Soup runs down the outside of a serving robot's hands and must not get in where the pan rail enters. The rail's root is 98 mm wide and 15 high. It passes through a slot of 104 x 17, corners 3.5, in the flat upright side of a hollow plastic hand, and is centred in it. Just beside the slot, toward the front, the rail runs on only 1 mm off the hand's face. At the back the slot runs into the opening for the wrist tube: from 49 mm behind the slot's middle on, the hand's side is cut away up to 12.4 above that middle. Over the opening the side is flat up to 19 above the middle. The tube itself begins 55 behind it.

Nothing moves in use, but the rail is pushed in after the seal is on, and may come out again for repair. Liquid comes from above only, and the hand has a drain. Left and right hands should take the same part: 240 a year.

Only 1 mm is free beside the hand, so this is a flat lip of soft closed-cell foam, 0.8 mm thick and self-adhesive, laser-cut from sheet.

It is a low arch, 109 x 24.5, stuck to the hand round the top and front of the slot. Above the slot 8.5 mm of it is bonded, and at the front 2.5. The last 5.5 mm at the back lie over the wrist opening, where the rear leg has no wall behind it. This sets the height: with an arch 4 mm lower, only 0.6 mm would be bonded above the opening, which can peel and let soup in. At 24.5 high, 4.6 mm is bonded there too, all of it on the flat, and the rear leg hangs from that as a flap. The top edge reaches down past the slot and overlaps the rail by 0.2 mm, so it presses lightly on the rail's upper face, where liquid would run in. At the sides it stops 0.8 short of the rail.

The bottom is open. Nothing runs in from below, and an arch gives way more easily than a closed ring when the rail is pushed through. The shape is symmetrical, so it fits either hand.

CAD program (CadQuery, mm):

```python
"""Hand seal. The origin lies in the middle of the rail's root; y points up. It is open below."""

import cadquery as cq

HAND_SEAL_T, HAND_SEAL_W, HAND_SEAL_GRIP = 0.8, 5.5, 0.2  # a foam lip covers the slot above and beside the rail
HAND_SEAL_RISE = 9.5  # above the rail, so that it is bonded above the wrist opening too
RAIL_T = 15
RAIL_ROOT = (-414, -512)

w, h = RAIL_ROOT[0] - RAIL_ROOT[1], RAIL_T
seal = (
    cq.Workplane("XY", origin=(0, HAND_SEAL_RISE / 2, 0))
    .rect(w + 2 * HAND_SEAL_W, h + HAND_SEAL_RISE)
    .extrude(HAND_SEAL_T)
    .edges("|Z")
    .fillet(2)
    .cut(
        cq.Workplane("XY", origin=(0, -HAND_SEAL_GRIP, 0))
        .rect(w + 2 * HAND_SEAL_T, h)
        .extrude(HAND_SEAL_T)
    )
)

result = seal
```
